A polishing station grips a glass ball from two opposite sides. This part is the fixed side and sets where the ball sits. Distances run from the ball's centre along the horizontal grip axis.

- Ball: 160 mm diameter, polished fused silica, 4.7 kg; it must not be scratched.
- Support: a flat aluminium upright, 60 mm wide and 24 mm thick, with its face 110 mm from the centre and its top edge 19 mm above the axis. An unused M12 hole opens on the axis.
- Anti-rotation: the upright has two 8.05 mm through holes, 20 mm either side of the axis at the same height, for 8 × 40 mm pins.
- Load: 500 N along the axis, 58 N downward, and 1.1 Nm trying to turn the ball about the axis.
- Once the opposite side draws back, the ball must slide off sideways and lift out.
- Surroundings: water-based abrasive slurry.
- Quantity: 20 a year.

The ball must be held by friction without glass touching metal, so the cup is acetal, turned from rod and then reamed for its pins.

A cone centres the ball on one clean ring. It touches at 22° from the axis, a radius of 30 mm. At a friction of 0.2 it holds 0.2 × 500/cos 22° × 0.030 = 3.2 Nm, against 1.1 Nm. The cup is 70 mm across and its lip lies 73 mm from the ball's centre, so the ball needs to move only about 7 mm to clear it. The cone ends in a flat-bottomed well 14 mm across.

Behind the cone a 60 mm neck matches the upright's width and bears flat on it, so the position does not depend on the screw opposite. The neck's top 11 mm stand above the upright's edge with nothing behind them. The cone presses toward the ball's centre, so the 58 N act up to 110 mm in front of the face and shift the 500 N by up to 58 × 110/500 = 13 mm below the axis, still 17 mm inside the lower edge of the face that bears. The pin holes are 7.95 mm for a press fit and 27 mm deep. They stop about 3 mm short of the cone, and 13 mm of each pin stands out into the upright.

CAD program (CadQuery, mm):

```python
"""Datum cup. The origin is the ball's centre; Z runs along the horizontal grip axis toward the upright, and X is level too, through both pins."""

import math
import cadquery as cq

BALL_R = 80
UPRIGHT = (110, 134, 30, 140)
CUP = (94, 70)
DATUM_NECK = 60
CUP_PINS, CUP_PIN, CUP_PIN_END = [(-20, 0), (20, 0)], (8, 40), 83

CUP_LIP, CUP_ANGLE = CUP[1] / 2 - 2, 22  # radius of its lip; angle from the axis at which its cone touches the ball


def CUP_CONE(r):
    return (BALL_R - r * math.sin(math.radians(CUP_ANGLE))) / math.cos(math.radians(CUP_ANGLE))


CUP_FLOOR = BALL_R + 5
CUP_FRONT = [
    (0, CUP_FLOOR),
    (7, CUP_FLOOR),
    (7, CUP_CONE(7)),
    (CUP_LIP, CUP_CONE(CUP_LIP)),
    (CUP[1] / 2 - 0.5, CUP_CONE(CUP_LIP)),
    (CUP[1] / 2, CUP_CONE(CUP_LIP) + 0.5),
    (CUP[1] / 2, CUP[0] - 4),
    (CUP[1] / 2 - 4, CUP[0]),
]
DATUM_PROFILE = [
    *CUP_FRONT,
    (DATUM_NECK / 2, CUP[0]),
    (DATUM_NECK / 2, UPRIGHT[0] - 0.5),
    (DATUM_NECK / 2 - 0.5, UPRIGHT[0]),
    (0, UPRIGHT[0]),
]


def make_datum_cup():
    return (
        cq.Workplane("XZ")
        .polyline(DATUM_PROFILE)
        .close()
        .revolve(360, (0, 0, 0), (0, 1, 0))
        # pin holes
        .faces(">Z")
        .workplane(origin=(0, 0, UPRIGHT[0]))
        .pushPoints(CUP_PINS)
        .hole(CUP_PIN[0] - 0.05, UPRIGHT[0] - CUP_PIN_END)
    )


result = make_datum_cup()
```
